Each leg of a running robot ends in a curved carbon blade, which needs grip on a dry laboratory floor.

- Blade: 32 mm wide. From the toe its underside curves up with a radius of 190 mm through 32 degrees, then 290 mm.
- A film force sensor, 0.4 mm thick and as wide as the blade, covers the underside for the first 200 mm. It must feel the floor through this part and be protected by it.
- A landing presses with 470 N. The contact can roll from the toe to 147 mm back along the curve.
- No edge may catch on the floor or overhang the blade.
- Two are needed a year, and they will be replaced when worn.

Rubber gives the grip and passes the floor's pressure on to the film beneath. A 3 mm sheet is supple enough to lie round radii of 190 and 290 mm without being moulded, so the sole is simply a strip cut flat by laser and glued on.

It is 32 mm wide, flush with the blade's edges. From the toe it follows the first curve through its 32 degrees, 106 mm, then the second through 19 degrees, another 96 mm. At about 200 mm it covers the whole sensor, and its rear edge lies some 55 mm behind the furthest contact, where it cannot catch.

The thickness is even throughout, so the sensor reads through the same rubber wherever the foot lands.

The part in FreeCAD (millimetres):

```python
"""Sole."""

import math

import FreeCAD as App
import Part
from FreeCAD import Vector

BLADE_W = 32
BLADE_ARCS = ((80, 125), (290, 155), (190, 187))  # radius, and heading in degrees at the arc's end; the last ends at the toe
SOLE_T, FILM_T, SOLE_FROM = 3, 0.4, 136  # the sole ends at heading 136; a landing of 470 N, toe up, rolls the contact back from heading 162 to 147, which is from 83 to 147 mm behind the toe
SOLE_ARCS = ((BLADE_ARCS[2][0], BLADE_ARCS[2][1] - BLADE_ARCS[1][1]), (BLADE_ARCS[1][0], BLADE_ARCS[1][1] - SOLE_FROM))  # radius and turn, from the toe
out = FILM_T
thickness = SOLE_T


def radial(angle):
    """Unit vector from an arc's centre to its point at this turn from the toe."""
    a = math.radians(angle)
    return Vector(0, math.sin(a), -math.cos(a))


(toe_r, toe_turn), (shin_r, shin_turn) = SOLE_ARCS
full_turn = toe_turn + shin_turn
toe_centre = Vector(-BLADE_W / 2, 0, toe_r)
shin_centre = toe_centre + radial(toe_turn) * (toe_r - shin_r)

edges = []
ends = []
for depth in (out, out + thickness):
    start = toe_centre + radial(0) * (toe_r + depth)
    joint = toe_centre + radial(toe_turn) * (toe_r + depth)
    end = shin_centre + radial(full_turn) * (shin_r + depth)
    toe_mid = toe_centre + radial(toe_turn / 2) * (toe_r + depth)
    shin_mid = shin_centre + radial(toe_turn + shin_turn / 2) * (shin_r + depth)
    edges.append(Part.Arc(start, toe_mid, joint).toShape())
    edges.append(Part.Arc(joint, shin_mid, end).toShape())
    ends.append((start, end))
for start, end in zip(*ends):
    edges.append(Part.LineSegment(start, end).toShape())

profile = Part.Face(Part.Wire(Part.sortEdges(edges)[0]))
strip = profile.extrude(Vector(BLADE_W, 0, 0))

result = strip
Part.show(result)
```
